- Holds the speed needle of an air gripper and seals it into the aluminium body, at 0.6 MPa.
- Datum: the 5.4 mm spot face on the body, depths inward.
- Hole in the body: 4.1 mm smooth to 1.5 deep, with a lead-in from 4.5 mm over the first 0.35, then M4 x 0.5 to 6.0. A 1.6 mm air drilling crosses at 6.0 and must stay open.
- The needle has an M2.5 x 0.35 thread and, nearer its tip, a sealed gland of 2.65 mm. It moves 0.9 mm, and air must not be able to blow it out however far it is unscrewed.
- A small nut tightens against the outer end.
- The body's nearest edge is 2.7 mm from the axis; a spanner must fit.
- 20,000 a year.

To keep the needle in, I let it enter from the inner end. A smooth gland bore, 2.7 mm across and 3.5 deep, ends in a step where the M2.5 thread begins, and the needle's gland can't pass it. A 3.0 mm mouth leads its O-ring in.

Everything is round but the spanner flats, so it is turned from hexagon brass, with thread, bore and tapped hole in one chucking, and nickel plated. The hexagon is 4.5 mm across flats. Its corners reach 2.6 mm, just inside the body's edge.

The shank is 5.2 mm long and ends where the air drilling begins. Between its M4 thread and a 4.05 mm collar, a 3.2 mm neck holds a 3.1 x 0.6 O-ring, squeezed about a quarter in the 4.1 mm hole. The collar centres the housing, and the hexagon's six corners, turned to 5 mm at the foot, seat metal to metal around the hole's mouth. The neck's wall is only 0.35 mm, so tightening must be gentle.

The model, in CadQuery:

```python
"""Valve housing. z runs outward from its inner end; the body's spot face lies at z = 5.2."""

from math import cos, pi, radians, tan
import cadquery as cq

VALVE_THREAD = (4.0, 0.5)
NEEDLE_THREAD = (2.5, 0.35)
HOUSING_NECK = (3.2, 0.8)
EDGE = 0.3  # lead-in chamfer
HOUSING_AF, HOUSING_HEX = 4.5, 1.8
HOUSING_FOOT = 5.0  # seats on the spot face, metal to metal
COLLAR_D, COLLAR_W = 4.05, 0.5  # centres the housing and keeps the gasket below the lead-in
HOUSING_SHANK, GLAND_BORE, GLAND_MOUTH, GLAND_DEPTH = 5.2, 2.7, 3.0, 3.5
HEX_ANGLE, HEX_UNDER = 30, 0.1  # corners are turned off, to a face this much under the flats


def hex_chamfer(across_flats):
    """The cone that breaks a hexagon's corners: its small and large diameter, and its height."""
    land, over = across_flats - HEX_UNDER, across_flats / cos(pi / 6) + HEX_UNDER
    return land, over, (over - land) / 2 * tan(radians(HEX_ANGLE))


HOUSING_L = HOUSING_SHANK + HOUSING_HEX
HOUSING_NECK_Z = HOUSING_SHANK - COLLAR_W - HOUSING_NECK[1]


def turned(points):
    """A round piece about z, from the (diameter, z) corners of its section."""
    return (
        cq.Workplane("XZ")
        .polyline([(d / 2, z) for d, z in points])
        .close()
        .revolve(360, (0, 0, 0), (0, 1, 0))
    )


def hexagon(across_flats, height, foot_d=None):
    """A hexagon on z = 0 with its corners turned off on both faces."""
    land, over, drop = hex_chamfer(across_flats)
    return (
        cq.Workplane("XY")
        .polygon(6, across_flats / cos(pi / 6))
        .extrude(height)
        .intersect(turned([(0, 0), (foot_d or land, 0), (over, drop), (over, height - drop), (land, height), (0, height)]))
    )


housing = (
    cq.Workplane("XY")
    .circle(VALVE_THREAD[0] / 2)
    .extrude(HOUSING_NECK_Z)
    .faces("<Z")
    .edges()
    .chamfer(EDGE)
    .faces(">Z")
    .workplane()
    .circle(HOUSING_NECK[0] / 2)
    .extrude(HOUSING_NECK[1])
    .faces(">Z")
    .workplane()
    .circle(COLLAR_D / 2)
    .extrude(COLLAR_W)
    .union(hexagon(HOUSING_AF, HOUSING_HEX, HOUSING_FOOT).translate((0, 0, HOUSING_SHANK)))
)

# The needle goes in from the inner end, and its gland stops on the step: it can't blow out
housing = housing.cut(
    turned([(0, 0), (GLAND_MOUTH, 0), (GLAND_BORE, EDGE), (GLAND_BORE, GLAND_DEPTH),
            (NEEDLE_THREAD[0], GLAND_DEPTH), (NEEDLE_THREAD[0], HOUSING_L), (0, HOUSING_L)])
)

result = housing
```
